Inside a pipette controller, one part must join the removable air filter to the nose hose and lead the pump's fume-laden exhaust to a vent in the cover. Take the filter's axis at the underside of the housing wall as datum, z up and x forward: the wall is 1.6 mm thick with a 16 x 8 mm oblong opening, long side along x and split between two shells; the filter's cone rises from a shoulder at z -7.5, 4.44 mm across, to z 0.5, 3.96 mm across; one elbow stands on the axis at z 5.2 and another at x 7.6, z 5.1 with its shoulder at y -5, each with a 3.2 mm barb 4 mm long; and the cover's inner face, with a 2 mm hole, lies at x 14.6, z 4.2. The filter turns in it when fitted or removed, air reaches 0.3 bar, and 30,000 are needed a year.

Every connection here has to seal, so the whole part is soft: compression-moulded silicone that needs no separate gaskets.

- **Filter:** the tapered bore is about 0.25 mm smaller per side than the cone, and its end face is pressed 0.3 mm by the filter's shoulder.
- **Housing:** a 16.4 x 8.4 mm neck is squeezed 0.2 mm per side as the shells close, between flanges of 19 x 11 mm. Because the neck is oblong, the socket can't turn with the filter.
- **Elbows:** their 3.2 mm barbs stretch 2.4 mm bores. The bore on the axis continues to the filter; the side one lies in a block of its own, so exhaust and pipette air stay apart.
- **Vent:** a spout 4.2 mm across is 0.2 mm too long and so presses on the cover round its hole. The cover can still be taken off, as nothing fastens the two. The spout's 2.2 mm bore is slightly wider than the hole.

The model, in FreeCAD:

```python
"""Filter socket. Here z 0 lies 0.3 mm below the underside of the housing wall, so every z is 0.3 mm more than in the brief. The oblong neck keeps it from turning with the filter. The spout leads the pump's exhaust to the cover's vent, and presses on the cover round it."""

import FreeCAD as App
import Part
from FreeCAD import Vector

WALL = 1.7
VENT_D, VENT_Z = 2, 4.5  # the cover's hole, and its height above z 0
RING_R = 14.6
LUER_L = 8
SOCKET_Z = -7.5
SOCKET_TOP = 5.5
SOCKET_R = 5.2
NECK = (16, 8)
VENT_ELBOW = (7.6, -7, 5.4)


def slot(length, width, z0, z1):
    r, c = width / 2, (length - width) / 2
    outline = Part.Wire([
        Part.LineSegment(Vector(-c, -r, z0), Vector(c, -r, z0)).toShape(),
        Part.Arc(Vector(c, -r, z0), Vector(c + r, 0, z0), Vector(c, r, z0)).toShape(),
        Part.LineSegment(Vector(c, r, z0), Vector(-c, r, z0)).toShape(),
        Part.Arc(Vector(-c, r, z0), Vector(-c - r, 0, z0), Vector(-c, -r, z0)).toShape(),
    ])
    return Part.Face(outline).extrude(Vector(0, 0, z1 - z0))


low, high, luer, (x, y, z) = 0.3, WALL + 0.2, SOCKET_Z + LUER_L + 0.6, VENT_ELBOW
X, Y, Z = Vector(1, 0, 0), Vector(0, 1, 0), Vector(0, 0, 1)

solids = []
for z0, z1, grow in ((low - 1.5, low, 3), (low, high, 0.4), (high, high + 1.2, 3)):
    solids.append(slot(NECK[0] + grow, NECK[1] + grow, z0, z1))
for z0, z1, r in ((SOCKET_Z, low, SOCKET_R), (high, SOCKET_TOP, SOCKET_R - 1)):
    solids.append(Part.makeCylinder(r, z1 - z0, Vector(0, 0, z0), Z))
solids.append(Part.makeBox(7.2, 7.6, 6.2, Vector(x - 0.5 - 7.2 / 2, y + 5.8 - 7.6 / 2, high)))
solids.append(Part.makeCylinder(VENT_D / 2 + 1.1, RING_R + 0.2 - x, Vector(x, 0, VENT_Z), X))

socket = solids[0]
for solid in solids[1:]:
    socket = socket.fuse(solid).removeSplitter()

socket = socket.cut(Part.makeCylinder(VENT_D / 2 + 0.1, RING_R, Vector(x, 0, VENT_Z), X))
socket = socket.cut(Part.makeCylinder(1.2, -y, Vector(x, 1, z), -Y))

bore = Part.makeCone(2.3, 1.95, 0.6, Vector(0, 0, SOCKET_Z), Z)
bore = bore.fuse(Part.makeCone(1.95, 1.72, luer - SOCKET_Z - 0.6, Vector(0, 0, SOCKET_Z + 0.6), Z))
bore = bore.fuse(Part.makeCylinder(1.2, SOCKET_TOP - luer, Vector(0, 0, luer), Z))
socket = socket.cut(bore)

result = socket.removeSplitter()
Part.show(result)
```
